- Chamber over an ultrasonic atomiser: it catches the fountains, takes in fan air and passes the mist to a duct.
- Datum: centre of the mouth in a tank lid, on the lid's top face; y rearward.
- Mouth: 102 × 258 mm. Six M4 threads at x=±65, y=-100, 0 and 100. A foam gasket, 2 mm thick when squeezed, lies between.
- The liquid stands 47 mm below the datum; fountains want 140 mm of free height above it.
- On top: an 80 mm fan at y=-68, with a 76 mm throat and M4 bolts on a 71.5 mm square; an upright duct tube, 90 mm outside, at y=75, welded in.
- Inside: a baffle on the fan's bolts, its underside 33 mm below the top wall, over two of the atomiser's six discs.
- For service it leaves with the fan through a door 340 mm wide and 300 mm high.
- Always wet with an oxidising disinfectant. Carries under 1 kg.
- 200 a year.

A box open at the bottom, wet with oxidiser and made 200 times a year, is a vacuum forming in polypropylene. The material resists the liquid, and the duct's tube can be welded to it. The wall is 2.3 mm on average: forming stretches a 206 × 356 mm blank to 2.14 times its area, so the sheet must be 5 mm thick.

Height comes from the fountains. The hood is 127 mm high on its 2 mm gasket; less its own top wall, that leaves 47 + 2 + 127 − 2.3 = 174 mm above the liquid. The fan's baffle cuts this to 141 mm over two of the six discs, where the fountains are still to be tested. A hood 110 mm high would leave only 124 mm there, 16 mm short of the 140 mm. The 17 mm more make the duct above the hood 17 mm shorter and the fan's lead 17 mm longer, which is asked of their designers.

Width comes from the duct. The sides lean in by 3 degrees to leave the tool, which costs 6.5 mm a side, and the top edge is rounded by 6 mm. Starting from 116 mm, the flat top is still 91.5 mm wide, just enough for the 90.2 mm hole. The length is 266 mm, so the walls stand outside the mouth.

A flange of 144 × 286 mm carries the six 4.5 mm screw holes and presses the gasket. The fan's throat and four bolt holes are cut in the top.

The part in FreeCAD (millimetres):

```python
"""Mist hood. With the duct's coupling slid up and six screws out, it leaves by the rear door; the atomiser then comes out through the lid's mouth.

The origin is on the flange's underside, 2 mm above the datum on the lid. The constants count y from the fan's axis, and the code takes HOOD_Y off them."""

import math

import FreeCAD as App
import Part
from FreeCAD import Vector

BOTH = (1, -1)
CLEAR = {3: 3.4, 4: 4.5, 5: 5.5, 6: 6.6, 8: 9}  # ISO 273 clearance holes
DRAFT = 3
DUCT_Y = 143
DUCT_D = 90
LID_Y = 68
FAN_AT = (0, 0)
FAN_SCREWS = [(sx * 35.75, sy * 35.75) for sx in BOTH for sy in BOTH]
HOOD = (116, 266, 127)  # its height leaves the fountains 141 under the fan's baffle
HOOD_Y = LID_Y
HOOD_FLANGE = (144, 286)
HOOD_SCREWS = [(side * 65, HOOD_Y + y) for side in BOTH for y in (-100, 0, 100)]
HOOD_T = 2.3
THROAT_D = 76


def holes(d, spots):
    return [Part.makeCylinder(d / 2, HOOD[2] + 2, Vector(x, y, -1)) for x, y in spots]


def oblong(z, width, height, radius):
    x, y = width / 2 - radius, height / 2 - radius
    corners = [(x, y), (-x, y), (-x, -y), (x, -y)]
    arcs = [
        Part.makeCircle(radius, Vector(cx, cy, z), Vector(0, 0, 1), 90 * i, 90 * i + 90)
        for i, (cx, cy) in enumerate(corners)
    ]
    edges = []
    for i, arc in enumerate(arcs):
        following = arcs[(i + 1) % 4]
        edges += [arc, Part.makeLine(arc.Vertexes[-1].Point, following.Vertexes[0].Point)]
    return Part.Wire(edges)


def shifted(spots, by):
    return [(x + by[0], y + by[1]) for x, y in spots]


def tray_body(wall, size, sheet):
    """The hood's outside, above the sheet; with a wall, the hollow to cut from it."""
    width, length, depth = size
    width, length, radius = width - 2 * wall, length - 2 * wall, 13 - wall
    bottom, top = sheet - wall, depth - wall
    inset = (top - bottom) * math.tan(math.radians(DRAFT))
    body = Part.makeLoft(
        [
            oblong(bottom, width, length, radius),
            oblong(top, width - 2 * inset, length - 2 * inset, radius - inset),
        ],
        True,
        True,
    )
    rim = [e for e in body.Edges if e.CenterOfMass.z > top - 0.01]
    return body.makeFillet(6 - wall, rim)


flange = Part.Face(oblong(0, *HOOD_FLANGE, 8)).extrude(Vector(0, 0, HOOD_T))
hood = flange.fuse(tray_body(0, HOOD, HOOD_T)).removeSplitter()
hood = hood.cut(tray_body(HOOD_T, HOOD, HOOD_T))

windows = holes(THROAT_D, shifted([FAN_AT], (0, -HOOD_Y)))
windows += holes(DUCT_D + 0.2, [(0, DUCT_Y - HOOD_Y)])
screws = holes(CLEAR[4], shifted(HOOD_SCREWS + shifted(FAN_SCREWS, FAN_AT), (0, -HOOD_Y)))
hood = hood.cut(windows + screws)

result = hood
Part.show(result)
```
